- Air for one finger enters here: the part joins a supply tube to the first bellows, and is held on the back of the hand.
- All positions run along its axis from the first of two steel eyes, toward the bellows.
- Eyes at 0 and 27 mm: 1 mm thick, with 13.8 mm holes and a flat 6.35 mm below the axis. They are closed, so the part enters from the tube's side.
- A soft ring, 2.2 mm long with an 11.7 mm bore, sits against the inner face of the first eye and must hold the part there.
- The bellows' soft collar starts at 27.4 mm. Its bore is 10.8 mm as far as 29 mm, then 11.8 mm. Nothing may reach past 32 mm.
- The supply tube has a 4 mm bore and arrives on the axis.
- Air from −60 to +105 kPa; 25 N along the axis, either way.
- The bellows must be removable by hand.
- 60,000 a year.

The part has to slide through both eyes, seal at two ends and stay put. I mould it in PP, with a core pin from each end.

At the bellows' end is a barbed spigot: an 11.4 mm groove and a 12.4 mm barb, each 0.6 mm over the collar's bore. The collar seals on the barb, locks behind it, and can still be peeled off. The spigot ends at 30.8 mm.

Lands of 13.6 mm run in the eyes. A flat along the underside, 6.25 mm from the axis, stops rotation; the barb's radius is 6.2 mm, so its sealing crest stays whole. A 15 mm flange on the tube's side stops the part when suction pulls it forward. The ring drops into a 12 mm neck and, with the collar at the far eye, takes the push back.

The tube grips a 4.8 mm barb with a 2.4 mm bore. The main bore widens from 7.2 to 7.8 mm for draft. The sleeve's wall is about 3 mm, which cools slowly.

The model, in build123d:

```python
"""Long inlet."""

from build123d import *

CLIP_T = 1.0
CLIP_HOLE = 13.8
EYE_FLAT = 0.55      # at the bottom of each eye and under the part, so that it can't turn and wind up its bellows
LAND_D, LIP, EYE_FACE = CLIP_HOLE - 0.2, 2, CLIP_T / 2 - 0.1      # the part slides through the closed eyes; the soft ring presses on the first one's inner face, the collar on the second one's outer face
SPIGOT_GROOVE, SPIGOT_BARB, SPIGOT_TIP = 11.4, 12.4, 10.6
SPIGOT_BACK, SPIGOT_CREST, SPIGOT_END = 2, 2.4, 3.8
FLANGE_D = 15
SPAN = {"Long": 27, "Short": 21, "Stub": 12, "Single": 6.5}     # Long: from the first eye to the second
LINK_BORE = 7.8
LINK_WAIST = 7.4
SLEEVE_NECK = 12
NECK_L = 1.5
RING_L = 2.2
BARB_D, BARB_SHANK, BARB_BORE, BARB = 4.8, 4.3, 2.4, 7      # for tube of 4 mm bore
INLET_FLANGE = 1.9


def turned(profile):
    """A solid of revolution about X from (x, diameter) corners."""
    with BuildPart() as part:
        with BuildSketch():
            Polygon(*[(x, d / 2) for x, d in profile], align=None)
        revolve(axis=Axis.X)
    return part.part


def barb(x, sign):
    """Corners of a hose barb from its root at x to its tip."""
    return [(x + sign * u, d) for u, d in ((0, BARB_SHANK), (BARB - 3.3, BARB_SHANK), (BARB - 3, BARB_D), (BARB, BARB_SHANK))]


def ended(corners, eye, sign=1):
    """Corners given from a clip's eye toward the bellows, for an eye at that x and a bellows on that side."""
    return [(eye + sign * x, d) for x, d in corners]


SPIGOT_NOSE = [(SPIGOT_BACK, SPIGOT_BARB), (SPIGOT_CREST, SPIGOT_BARB), (SPIGOT_END, SPIGOT_TIP), (SPIGOT_END, LINK_BORE)]
SPIGOT = [(EYE_FACE - 0.2, LAND_D), (EYE_FACE, LAND_D - 0.4), (EYE_FACE, SPIGOT_GROOVE), (SPIGOT_BACK, SPIGOT_GROOVE), *SPIGOT_NOSE]
LINK_END = [(-LIP, LAND_D - 0.6), (-LIP + 0.3, LAND_D), *SPIGOT]
FLANGE = [(-LIP + 0.3, FLANGE_D), (-CLIP_T / 2 - 0.05, FLANGE_D), (-CLIP_T / 2, LAND_D)]      # behind an eye, where no collar bears


def flatted(profile):
    body = turned(profile)
    with BuildPart() as part:
        add(body)
        split(bisect_by=Plane.XY.offset(EYE_FLAT - LAND_D / 2), keep=Keep.TOP)
    return part.part


INLET_BORE = [(1.4, LINK_WAIST - 0.2), (0, BARB_BORE), (-INLET_FLANGE - BARB, BARB_BORE)]
span = SPAN["Long"]

ring, lip = EYE_FACE + RING_L, span - LIP - 0.1
seat = [(EYE_FACE - 0.2, LAND_D), (EYE_FACE, LAND_D - 0.4), (EYE_FACE, SLEEVE_NECK), (ring, SLEEVE_NECK), (ring + 0.05, LAND_D - 0.6)]
sleeve = [(ring + 3.2, LAND_D - 0.6), (ring + 3.4, LAND_D), (lip - NECK_L - 0.3, LAND_D), (lip - NECK_L, SLEEVE_NECK), (lip, SLEEVE_NECK)]

result = flatted([*barb(-INLET_FLANGE, -1)[::-1], *FLANGE, *seat, *sleeve, *ended(LINK_END, span), *INLET_BORE])
```
